Two AAA cells lie side by side in a toy's battery well, pointing opposite ways. At one end this part joins them in series.

- Datum: the well's end wall, level with the cells' axes, midway between them. The axes are 6.9 mm to each side.
- Cells are 43.5 to 44.5 mm long, and the end walls 47.6 mm apart. The contacts at the other end take up half the difference.
- It must touch a flat base on one side and a raised button on the other, and keep touching when the toy is shaken or dropped.
- A housing hangs between the cells, down to 3.1 mm above the datum. It is up to 6.3 mm wide.
- Stops for the cells fill the well's corners from 10.2 mm to each side of the datum. From 7.2 mm out, the roof curves down to a radius of 5.2 mm.
- The wall ends 1.8 mm below the datum. The door leaves free room under it.
- The well's roof lies 5.5 to 6.7 mm above the datum. It has two slots at the wall, 1.9 mm wide, 5.9 mm to each side. The wall's top edge is rounded to 0.8 mm there.
- It carries 0.4 A, and 1.1 A at times.
- It is fitted from below, without solder or screws. 200,000 a year.

Spring and conductor can be one piece of strip, so it is stamped and bent from 0.2 mm stainless spring steel with a nickel finish. A leaf, 2.6 mm wide, stands in front of each cell and is bent out toward it. It is the same for base and button, so the part has no wrong way round.

Each leaf hangs between two 1.5 mm legs that lie against the wall and spring with it. This lets a short leaf follow the 1 mm spread in cell length. I expect 1.4 N on the shortest cell and 4.6 N on the longest; that needs a test.

The bend at each leaf's root is 28°, so that the free leaf stands 2.3 mm out from the wall. The shortest cell leaves 2.05 mm there and the longest 1.55 mm, so they press the leaf in by 0.3 and 0.8 mm. A 44.3 mm cell holds it at about 20°, 1.7 mm out. Made to that shape, the leaves would stop 0.3 mm short of the shortest cell at each end. The program works out the leaf's length at 20° and then bends it 8° further. Worked out at 28°, the leaf would be shorter and still stand only 1.7 mm out. The forces above are for the 28° leaf.

A 1.5 mm bar joins the two sides. Its top is 2.8 mm above the datum, 0.3 mm under the housing. Over the 7.4 mm between the legs it has about 18 mΩ, so it loses 20 mV at 1.1 A.

Two 1.6 mm tags pass up through the slots and are folded over the wall. The bends have an inside radius of 0.8 mm, four times the strip, so that it doesn't crack.

The model, in CadQuery:

```python
"""Bridge contact, drawn with its tags folded, as in the toy, and its leaves free, as they are made.

X runs across the wall, Y up, and Z from the wall toward the cells. The origin is on the wall, 3.5 mm above the datum.
ROOF_Z, DOOR_Z (the wall's lower edge), LEAF_ROOT_Z and BRIDGE_BAR are heights in the toy, where the datum is at 29.3.
"""

import math
from itertools import accumulate
import cadquery as cq

CELL_L = 44.3
CELL_Y = 6.9
WELL_X = 23.8
WELL_WALL = 1.2
ROOF_Z = 36
DOOR_Z = 27.5
STRIP, LEAF_W, LEAF_SLIT, LEAF_LEG = 0.2, 2.6, 0.4, 1.5
LEAF_ROOT_Z, LEAF_BENDS, LEAF_R, LEAF_TIP = 32.8, (20, 50), 0.8, 2.4
LEAF_PRESS = 0.1
LEAF_FREE = 8  # degrees that a free leaf is bent further than under a 44.3 mm cell, for which LEAF_BENDS and LEAF_CORNER hold
TAG_W = 1.6
TAG_FOLD = 2
TAG_ANGLE = 94
BRIDGE_TAG_Y, BRIDGE_BAR = 5.9, (30.6, 32.1)


def polar(r, angle, about=(0, 0)):
    return about[0] + r * math.cos(math.radians(angle)), about[1] + r * math.sin(math.radians(angle))


WELL_TOP = ROOF_Z - WELL_WALL
LEAF_OUT = WELL_X - CELL_L / 2 + LEAF_PRESS
LEAF_CORNER = (LEAF_OUT - STRIP + 0.07) / math.sin(math.radians(LEAF_BENDS[0]))
TAG_BEND = ROOF_Z + 0.1 + STRIP / 2 - LEAF_ROOT_Z


def contact_outline(bridge, leaf_end, tag_end):
    """A leaf between two legs that bear on the well's wall and spring with it; over them a bar with a tag."""
    foot, slit, top = DOOR_Z + 0.2 - LEAF_ROOT_Z, 0.4, WELL_TOP - 0.15 - LEAF_ROOT_Z
    leaf, tag = (CELL_Y, BRIDGE_TAG_Y) if bridge else (0, 0)
    a, b, c = accumulate((LEAF_W / 2, LEAF_SLIT, LEAF_LEG))
    side = [(a, leaf_end), (a, slit), (b, slit), (b, foot), (c, foot), (c, top - 1), (c - 1, top - 0.4), (TAG_W / 2 + 0.3, top)]
    outer = [(leaf + x, y) for x, y in side] + [(tag + x, y) for x, y in ((TAG_W / 2, top), (TAG_W / 2, tag_end), (-TAG_W / 2, tag_end), (-TAG_W / 2, top))]
    inner = [(leaf - x, y) for x, y in side[::-1]]
    if not bridge:
        return outer + inner
    low, high = ((leaf - c, z - LEAF_ROOT_Z) for z in BRIDGE_BAR)
    half = [low, *inner[3:], *outer, (leaf - c, top), high]
    return half + [(-x, y) for x, y in half[::-1]]


def bent_strip(corners, radius, wide):
    """A strip whose middle line runs through the corners, with the given radius inside each bend."""
    ways = [math.degrees(math.atan2(q[1] - p[1], q[0] - p[0])) for p, q in zip(corners, corners[1:])]
    middle = radius + STRIP / 2
    left, right = [], []
    for corner, way, next_way in zip(corners[1:], ways, ways[1:]):
        turn = math.remainder(next_way - way, 360)
        sign = math.copysign(1, turn)
        start = polar(-middle * math.tan(math.radians(abs(turn) / 2)), way, corner)
        centre = polar(middle, way + 90 * sign, start)
        angles = [way - 90 * sign + part * turn for part in (0, 0.5, 1)]
        left.append([polar(middle - sign * STRIP / 2, angle, centre) for angle in angles])
        right.append([polar(middle + sign * STRIP / 2, angle, centre) for angle in angles])

    profile = cq.Workplane("YZ").moveTo(*polar(STRIP / 2, ways[0] + 90, corners[0]))
    for start, mid, end in left:
        profile = profile.lineTo(*start).threePointArc(mid, end)
    profile = profile.lineTo(*polar(STRIP / 2, ways[-1] + 90, corners[-1]))
    profile = profile.lineTo(*polar(STRIP / 2, ways[-1] - 90, corners[-1]))
    for start, mid, end in right[::-1]:
        profile = profile.lineTo(*end).threePointArc(mid, start)
    profile = profile.lineTo(*polar(STRIP / 2, ways[0] - 90, corners[0])).close()
    return profile.extrude(wide / 2, both=True)


bridge = True
tag_end = None

leaf_way = 180 - LEAF_BENDS[0] - LEAF_FREE
apex, fold = polar(LEAF_CORNER, leaf_way, (0, STRIP / 2)), (TAG_BEND, STRIP / 2)
leaf = [(0.3, STRIP / 2), (0, STRIP / 2), apex, polar(LEAF_TIP, leaf_way + LEAF_BENDS[1], apex)], LEAF_R, LEAF_W, CELL_Y
tag = [(TAG_BEND - 1.4, STRIP / 2), fold, polar(TAG_FOLD, -TAG_ANGLE, fold)], LEAF_R, TAG_W, BRIDGE_TAG_Y

plate = cq.Workplane("XY").polyline(contact_outline(bridge, 0.25, tag_end or TAG_BEND - 1.2)).close().extrude(STRIP)
for corners, radius, wide, apart in [leaf] if tag_end else [leaf, tag]:
    strip = bent_strip(corners, radius, wide)
    for x in (-apart, apart) if bridge else (0,):
        plate = plate.union(strip.translate((x, 0, 0)))

result = plate
```
